Water leaves a pool robot upward through a round duct in its deck, 78.6 mm across at the surface, with a spinning impeller just below. The grille over it must keep out a 12 mm test finger, and small fingers too, yet pass about 16 m³/h with little loss, since the jet also presses the robot onto the pool's surface. Two 2.9 mm tapping screws hold it to the deck, 47 mm either side of the duct's axis. On that axis the impeller's shaft ends 2 mm below the deck's surface, with a nut about 9 mm across the corners around it. It sits in sun and chlorinated water; the yearly number is 10,000.

Safety sets the slot and flow sets everything between the slots. Three thin rings around a central hub leave four ring-shaped slots, each 4.95 mm wide, too narrow even for a child's finger.

The rings are only 1.4 mm thick but 6.5 mm deep, so they are stiff against a push from above. With seven spokes of 1.8 mm, 31 cm² stay open, and 16 m³/h leaves at about 1.4 m/s.

The middle of a propeller's jet carries little flow, so a closed hub of 30 mm costs little there. It is hollow below, which gives the shaft's end and its nut room to turn.

The spokes reach 4 mm down into the duct with about 0.2 mm to spare, and so centre the grille. An 84 mm rim rests on the deck, with two ears for the screws.

It is moulded in ASA for the sun, with a flat top where the mould parts.

CAD program (FreeCAD, mm):

```python
"""Outlet grille."""

import math
import FreeCAD as App
import Part
from FreeCAD import Vector

WALL = 2.5
FINE = 0.6
SIDES = (-1, 1)  # right, left
SMALL = dict(clear=3.3)  # ISO 7049 tapping screws
DUCT_D = 78
GRILLE_SCREW = 47
GRILLE_HUB, GRILLE_RINGS, GRILLE_BAR, GRILLE_SPOKES = 15, 3, 1.4, 7  # slots under 5 wide

Z = Vector(0, 0, 1)


def tan(degrees):
    return math.tan(math.radians(degrees))


def slot(length, width, height):
    """A slot along x, centred on the origin, length overall."""
    r = width / 2
    x = length / 2 - r
    edges = [
        Part.LineSegment(Vector(-x, -r, 0), Vector(x, -r, 0)).toShape(),
        Part.Arc(Vector(x, -r, 0), Vector(x + r, 0, 0), Vector(x, r, 0)).toShape(),
        Part.LineSegment(Vector(x, r, 0), Vector(-x, r, 0)).toShape(),
        Part.Arc(Vector(-x, r, 0), Vector(-x - r, 0, 0), Vector(-x, -r, 0)).toShape(),
    ]
    return Part.Face(Part.Wire(edges)).extrude(Vector(0, 0, height))


def ring(r, t, depth):
    """A ring t thick at the top, its seam on +y, inside the first spoke."""
    profile = [(r - t, WALL), (r, WALL), (r - 0.2, -depth), (r - t + 0.2, -depth)]
    points = [Vector(0, y, z) for y, z in profile]
    return Part.Face(Part.makePolygon(points + points[:1])).revolve(Vector(0, 0, 0), Z, 360)


def rib(x0, x1, z0, z1, t=1.8):
    """A rib along x from x0 to x1, t thick at its root z0."""
    wires = []
    for z, inset in ((z0, 0), (z1, abs(z1 - z0) * tan(FINE))):
        a, b, y = x0 + inset, x1 - inset, t / 2 - inset
        points = [Vector(a, -y, z), Vector(b, -y, z), Vector(b, y, z), Vector(a, y, z)]
        wires.append(Part.makePolygon(points + points[:1]))
    return Part.makeLoft(wires, True, True)


def make_outlet_grille():
    """z = 0 lies on the deck."""
    plate = Part.makeCylinder(DUCT_D / 2 + 3, WALL).fuse(slot(2 * GRILLE_SCREW + 9, 9, WALL))
    duct = Part.makeCylinder(DUCT_D / 2, WALL + 2, Vector(0, 0, -1))
    plate = plate.cut(duct.rotated(Vector(0, 0, 0), Z, 90))
    for s in SIDES:
        plate = plate.cut(Part.makeCylinder(SMALL["clear"] / 2, WALL + 2, Vector(s * GRILLE_SCREW, 0, -1)))
    plate = plate.removeSplitter()

    pitch = (DUCT_D / 2 + GRILLE_BAR - GRILLE_HUB) / (GRILLE_RINGS + 1)
    parts = [Part.makeCylinder(GRILLE_HUB - 0.5, WALL), ring(GRILLE_HUB, 2, 4)]
    parts += [ring(GRILLE_HUB + (k + 1) * pitch, GRILLE_BAR, 4) for k in range(GRILLE_RINGS)]
    # the spokes' ends centre it in the duct
    spoke = rib(GRILLE_HUB - 1, DUCT_D / 2 + 0.1, WALL, -4)
    parts += [spoke.rotated(Vector(0, 0, 0), Z, 90 + k * 360 / GRILLE_SPOKES) for k in range(GRILLE_SPOKES)]
    return plate.multiFuse(parts).removeSplitter()


result = make_outlet_grille()
Part.show(result)
```
